The electrical box of a floor scrubber is closed at the rear by this piece, whose outer face lies 545 mm behind the drive axle, between cheeks 234 mm apart and between a floor at 621 mm and a roof at 828 mm above ground. Positions on it are given as side from centre and height, in mm: five M12 breakers 32 left at 672 to 792, every 30; an M22 charge socket 76 left at 702; an M10 lever pivot 25 right at 722, with M4 stop screws 8.5 right at 674 and 3.4 left at 764; and a hose holder's M4 screws 98 and 80 left at 744. M5 screws come through the cheeks 529 mm behind the axle at 640 and 800, the lever's cable pulls with 95 N, 37 mm off the face, splashes are usual, and 2,000 are made a year.

The cover is both a lid and a mounting panel, and it must come off from behind with everything on it. A channel folded from 2.5 mm S235 gives a flat face and two side lips beside the cheeks. It is 233 mm wide, which leaves 0.5 mm free on each side. At the full 234 mm, about 0.08 mm of powder on each of the four faces that meet makes the cover 0.3 mm too wide to slide in or out, before any error of folding. At 233 mm, the powder leaves 0.7 mm in all for that error, and the M5 screws draw the lips out against the cheeks over what remains.

The lips are 28 mm deep. They stiffen the face against the lever's 95 × 37 = 3.5 N·m, and take the M5 screws 16 mm in from the face. Sheet this thin holds no good thread, so the screw holes are 6.4 and 5.4 mm, for clinched M5 and M4 nuts.

The height is 204.5 mm, with 0.5 mm free over the floor and 2 mm under the roof. Breakers, socket and lever get plain holes of 12.4, 22.4 and 11 mm. All are laser-cut in one blank, which is folded and powder coated.

The model, in build123d:

```python
"""Rear cover."""

import math
from build123d import *

TRAY_T = 3
BOX_X, BOX_HALF, BOX_Z, BOX_T, BOX_LIP = (430, 545), 117, (618, 826), 2.5, 28
COVER_SCREW_AT = [(529, z) for z in (640, 800)]
COVER_PLAY = 0.5  # between each lip and its cheek, for the powder and errors of folding
SOCKET_AT = (-76, 702)
BREAKER_AMPS = {"Traction": 20, "Vacuum": 25, "Brush": 35, "Charge": 15, "Control": 5}
BREAKERS = {name: (-32, 672 + 30 * k) for k, name in enumerate(BREAKER_AMPS)}  # in the rear cover
LEVER_AT = (25, 722)
LEVER_W = 26
LEVER_TURN = 195
LEVER_STOP_R = 48
DRAIN_Z = 778


def outline(corners, grow=0.0):
    """A closed outline through corners (u, v) or (u, v, radius), grown by an even distance."""
    points = [Vector(c[0], c[1]) for c in corners]
    sense = math.copysign(1, sum(a.cross(b).Z for a, b in zip(points, points[1:] + points[:1])))
    bends = []
    for k, point in enumerate(points):
        come, go = (point - points[k - 1]).normalized(), (points[(k + 1) % len(points)] - point).normalized()
        turn = math.atan2(come.cross(go).Z, come.dot(go))
        out = Vector(come.Y + go.Y, -come.X - go.X) * (sense / (1 + come.dot(go)))
        tip = point + out * grow
        radius = (corners[k][2] if len(corners[k]) > 2 else 0) + grow * sense * math.copysign(1, turn)
        if radius < 0.05 or abs(turn) < 1e-4:
            bends.append((tip, None, tip))
            continue
        leg = radius * math.tan(abs(turn) / 2)
        bends.append((tip - come * leg, tip + (go - come).normalized() * radius * (1 / math.cos(turn / 2) - 1), tip + go * leg))
    edges = []
    for (start, middle, end), following in zip(bends, bends[1:] + bends[:1]):
        if middle is not None:
            edges.append(Edge.make_three_point_arc(start, middle, end))
        if (following[0] - end).length > 1e-5:
            edges.append(Edge.make_line(end, following[0]))
    return Face(Wire(edges))


def about(half, middle=0):
    return middle - half, middle + half


def polar(radius, angle):
    return radius * math.cos(math.radians(angle)), radius * math.sin(math.radians(angle))


def swung(u, v, angle, pivot=(0, 0)):
    """The place of a point (u, v) on an arm that is turned about a pivot."""
    c, s = polar(1, angle)
    return pivot[0] + u * c - v * s, pivot[1] + u * s + v * c


def plane_at(axis, level):
    """The sketch plane square to an axis. Its (u, v) are (y, z), (x, z) or (x, y)."""
    return {"x": Plane.YZ.offset(level), "y": Plane.XZ.offset(-level), "z": Plane.XY.offset(level)}[axis]


WAY = {"x": Vector(1, 0, 0), "y": Vector(0, 1, 0), "z": Vector(0, 0, 1)}


def prism(axis, span, corners, mode=Mode.ADD, grow=0.0):
    """Extrudes an outline along an axis over a span."""
    return extrude(plane_at(axis, span[0]) * outline(corners, grow), span[1] - span[0], dir=WAY[axis], mode=mode)


def rods(axis, span, d, places=((0, 0),), mode=Mode.ADD):
    """Extrudes circles at places (u, v) along an axis over a span."""
    discs = [plane_at(axis, span[0]) * Pos(*place) * Face(Wire.make_circle(d / 2)) for place in places]
    return extrude(discs, span[1] - span[0], dir=WAY[axis], mode=mode)


def holes(axis, span, d, places=((0, 0),)):
    return rods(axis, span, d, places, Mode.SUBTRACT)


def channel_section(half, top, foot, t):
    """The section of a channel that opens from top toward foot."""
    inner = top + math.copysign(t, foot - top)
    return [(half, foot), (half, top, 2 * t), (-half, top, 2 * t), (-half, foot), (t - half, foot), (t - half, inner, t), (half - t, inner, t), (half - t, foot)]


ACROSS = about(300)
CLEAR = {3: 3.4, 4: 4.5, 5: 5.5, 6: 6.6, 8: 9, 10: 11}
CLINCH = {4: (5.4, 7.9), 5: (6.4, 8.7)}  # self-clinching nuts: hole and body
HOLDER_SCREWS = [(y, DRAIN_Z - 34) for y in (-98, -80)]
LEVER_STOPS = [swung(side * (LEVER_W / 2 + 3.5), -LEVER_STOP_R, turn, LEVER_AT) for side, turn in ((-1, 0), (1, LEVER_TURN))]
BOX_FLOOR = BOX_Z[0] + TRAY_T
BUSHING = {"socket": 22, "stop": 22, "key": 19, "breaker": 12, "knob": 10}  # the threads of the panel parts

x = (BOX_X[1] - BOX_T, BOX_X[1])
with BuildPart() as cover:
    prism("z", (BOX_FLOOR + 0.5, BOX_Z[1]), [(u, v, *r) for v, u, *r in channel_section(BOX_HALF - COVER_PLAY, BOX_X[1], BOX_X[1] - BOX_LIP, BOX_T)])
    holes("y", ACROSS, CLINCH[5][0], COVER_SCREW_AT)
    holes("x", x, CLINCH[4][0], HOLDER_SCREWS + LEVER_STOPS)
    holes("x", x, CLEAR[10], [LEVER_AT])
    holes("x", x, BUSHING["socket"] + 0.4, [SOCKET_AT])
    holes("x", x, BUSHING["breaker"] + 0.4, BREAKERS.values())

result = cover.part
```
